- Lower live end of an outdoor drop-out fuse: carries the swinging holder, its contact leaf and 100 A.
- Datum: axis of an M10 stud, at the 60 mm pad above the part.
- Holder: 10 mm trunnions, 47 long, 110 out and 25 down. Its hub is 30.4 wide. A curved runner round the hub, as wide and 20 in radius, runs from above it down its post side when raised; a 14 wide heel stands up from its middle.
- Hanging, it lifts out upward; raised, it must not lift.
- It stops 200° from closed, where its 24 mm tube is touched 51 out and 49 down.
- Contact leaf, 20 wide: two M4 screws 10 apart, 52 out, on a level seat 4 below the datum.
- M8 terminal bolt behind the stud.
- Worst load: the falling holder gives 80 Nm, or 1.6 kN at stop and trunnions (estimate).
- 20,000 a year.

Hooks, keepers, stop and terminal have to hold their places to each other, so they are one investment casting in brass.

Two cheeks 31 mm apart guide the hub with 0.6 mm of play. Their slots are 11 mm wide and open upward, so the holder lifts out as it hangs. The plate runs on between the cheeks as two keepers, hollowed to a 20.5 mm radius. The raised holder's runner lies 0.5 mm under them, and its heel passes through the 21 mm gap between.

A tie joins the cheeks below. Its face is hollowed to the tube, so the blow does not land on an edge.

The blow decides the root. Root and foot together are 13 mm thick; beside the stud hole 28 mm of width is left: 80,000/(28 × 13²/6) = 101 MPa, against about 120 MPa at yield. With the 6 mm plate carried through it would be 171 MPa. Gussets lead the root into the cheeks, and windows lighten them.

CAD program (build123d, mm):

```python
"""Hinge. Origin: on the stud's axis at the plate's top, 4 below the pad."""

from math import cos, radians, sin, tan
from build123d import *

FOOT_D, FOOT_H, PLATE_T, STUD_HOLE, CAST_R = 50, 4, 6, 11, 1
CAST_PLAY = 0.5  # between cast faces that run on each other
TERMINAL_D = 8
BAR_W = 20
TAB_ROOT = 12.5
TAB_L = 35
TAB_BOLT = 26
LOWER_TAB_ANGLE = 22
TRUNNION_AT, TRUNNION_D = (110, -21), 10
CHEEK_GAP, CHEEK_T, RIM_W, RIM_H, HINGE_PLATE_L = 31, 5, 3.5, 0.8, 80
HINGE_ROOT_T, HINGE_ROOT_L = 9, 28
GUSSET = [(-4, -HINGE_ROOT_T), (14, -13, 12), (20, -23), (20, -HINGE_ROOT_T)]
SLOT_W = TRUNNION_D + 2 * CAST_PLAY
SLOT_X0, SLOT_X1, SLOT_Z = TRUNNION_AT[0] - SLOT_W / 2, TRUNNION_AT[0] + SLOT_W / 2, TRUNNION_AT[1] + CAST_PLAY
CHEEK = [(14, 0), (14, -54, 53), (129, -54, 44), (129, 4, 2.5), (SLOT_X1, -13, 6), (SLOT_X1, SLOT_Z),
         (SLOT_X0, SLOT_Z), (SLOT_X0, -6, 10), (97, 12, 2.5), (88, 0, 6)]
WINDOW = [(39, -12, 6), (43, -40, 22), (86, -40, 7), (86, -12, 9)]
KEEPER_END, KEEPER_GAP = 101, 21  # the plate runs on beside the heel, over the carrier's runners
SWING, TIE_AT, TIE_T, TIE_H, TIE_R = 200, (15, 40), 14, 11, 2  # the tie's place is on the carrier as it lies there
TILT = 8
TUBE_D = 24
HUB_AT = (-29, -9)
RUNNER_R = 18
RUNNER_T = 4
HEEL_TIP = (-50, 45)
HEEL_TIP_R = 2.5
LEAF_SCREW_D = 4
LEAF_SCREW_PITCH = 10
LOWER_T = 1.5
LOWER_SLOPE = 50
LOWER_SCREW = 11


def at(point):
    return Pos(point[0], 0, point[1])


def along(point, length, angle):
    return point[0] + length * cos(radians(angle)), point[1] + length * sin(radians(angle))


def side_view(place):
    return place.position.X, place.position.Z


FLIP, ACROSS = Rot(180, 0, 0), Rot(90, 0, 0)
CARRIER = at(TRUNNION_AT) * Rot(0, TILT, 0) * at(HUB_AT).inverse()
TIE = at(TRUNNION_AT) * Rot(0, TILT + SWING, 0) * at(HUB_AT).inverse() * at(TIE_AT)
TIP_X, TIP_Z = side_view(CARRIER * at(HEEL_TIP))
KNEE_X = TIP_X - (TIP_Z - LOWER_T / 2) / tan(radians(LOWER_SLOPE)) - (HEEL_TIP_R + LOWER_T / 2) / sin(radians(LOWER_SLOPE))
PAIR = [Pos(0, y, 0) for y in (-LEAF_SCREW_PITCH / 2, LEAF_SCREW_PITCH / 2)]
LOWER_LEAF_SEATS = [Pos(KNEE_X - LOWER_SCREW, 0, 0) * p for p in PAIR]
LOWER_TAB = FLIP * Pos(-TAB_ROOT, 0, 0) * Rot(0, LOWER_TAB_ANGLE, 0) * Pos(-TAB_BOLT, 0, PLATE_T)


def outline(corners):
    """A polygon with rounded corners."""
    with BuildSketch() as shape:
        Polygon(*[corner[:2] for corner in corners], align=None)
        for x, y, radius in [corner for corner in corners if len(corner) == 3]:
            fillet(shape.vertices().sort_by_distance((x, y, 0))[0], radius)
    return shape.sketch


def slab(corners, width, mode=Mode.ADD):
    """Extrudes a side view evenly about the middle plane."""
    return extrude(Plane.XZ * outline(corners), width / 2, both=True, mode=mode)


def terminal_bar(length, angle):
    """A round foot, a bar on it, and a slanted terminal tab, drawn upside down."""
    throat, end = (along((-TAB_ROOT, 0), -reach, -angle) for reach in (PLATE_T, TAB_L))
    inside = (PLATE_T * tan(radians(angle / 2)) - TAB_ROOT, PLATE_T, 3)
    with BuildPart() as part:
        slab([(length, 0), (length, PLATE_T), inside, along(end, PLATE_T, 90 - angle), end, throat, (throat[0], 0)], BAR_W)
        fillet(part.faces().sort_by(Axis.X)[0].edges().sort_by(SortBy.LENGTH)[:2], 5)
        revolve(Plane.XZ * outline([(0, -FOOT_H), (FOOT_D / 2, -FOOT_H), (FOOT_D / 2, 0, 3), (0, 0)]), Axis.Z)
    return part.part


machined = True

with BuildSketch() as cheek:
    add(outline(CHEEK))
    with Locations((TRUNNION_AT[0], SLOT_Z)):
        Circle(SLOT_W / 2, mode=Mode.SUBTRACT)
with BuildPart() as plate:
    slab([CHEEK[0], (CHEEK[0][0], -PLATE_T), (KEEPER_END, -PLATE_T), (KEEPER_END, 0, 1.5)], CHEEK_GAP)
    with Locations(at(TRUNNION_AT) * ACROSS):
        Hole(RUNNER_R + RUNNER_T / 2 + CAST_PLAY)
    slab([(HINGE_PLATE_L, 0), (HINGE_PLATE_L, -PLATE_T), (KEEPER_END, -PLATE_T), (KEEPER_END, 0)], KEEPER_GAP, Mode.SUBTRACT)
with BuildPart() as tie:
    with BuildSketch(Plane.XZ):
        RectangleRounded(TIE_T, TIE_H, TIE_R)
    extrude(amount=CHEEK_GAP / 2, both=True)
    with BuildSketch(Plane.XZ), Locations((TUBE_D / 2 - TIE_AT[0], 0)):
        RectangleRounded(CHEEK_GAP, TIE_H + TIE_R, 2 * TIE_R, align=(Align.MIN, Align.CENTER))
    revolve(axis=Axis((-TIE_AT[0] - CAST_PLAY, 0, 0), (0, 0, 1)), mode=Mode.INTERSECT)
with BuildPart() as part:
    with BuildSketch(Plane.XZ.offset(CHEEK_GAP / 2)):
        add(cheek.sketch)
        add(outline(WINDOW), mode=Mode.SUBTRACT)
    extrude(amount=CHEEK_T)
    fillet(part.faces().sort_by(Axis.Y)[0].outer_wire().edges(), CAST_R)
    extrude(Plane.XZ.offset(CHEEK_GAP / 2) * outline(GUSSET), CHEEK_T - CAST_R, dir=(0, -1, 0))
    with BuildSketch(Plane.XZ.offset(CHEEK_GAP / 2 + CHEEK_T)):
        add(cheek.sketch)
        offset(amount=-RIM_W)
    extrude(amount=-RIM_H, mode=Mode.SUBTRACT)
    mirror(about=Plane.XZ)
    add(FLIP * terminal_bar(HINGE_PLATE_L, LOWER_TAB_ANGLE))
    add(plate.part)
    slab([(-TAB_ROOT, 0), (-TAB_ROOT, -HINGE_ROOT_T, 2), (HINGE_ROOT_L, -HINGE_ROOT_T), (HINGE_ROOT_L, 0)], CHEEK_GAP + 2 * (CHEEK_T - CAST_R))
    add(TIE * tie.part)
    if machined:
        Hole(STUD_HOLE / 2)
        with Locations(LOWER_TAB):
            Hole(TERMINAL_D / 2, PLATE_T)
        with Locations(*LOWER_LEAF_SEATS):
            Hole(LEAF_SCREW_D / 2, PLATE_T)

result = part.part
```
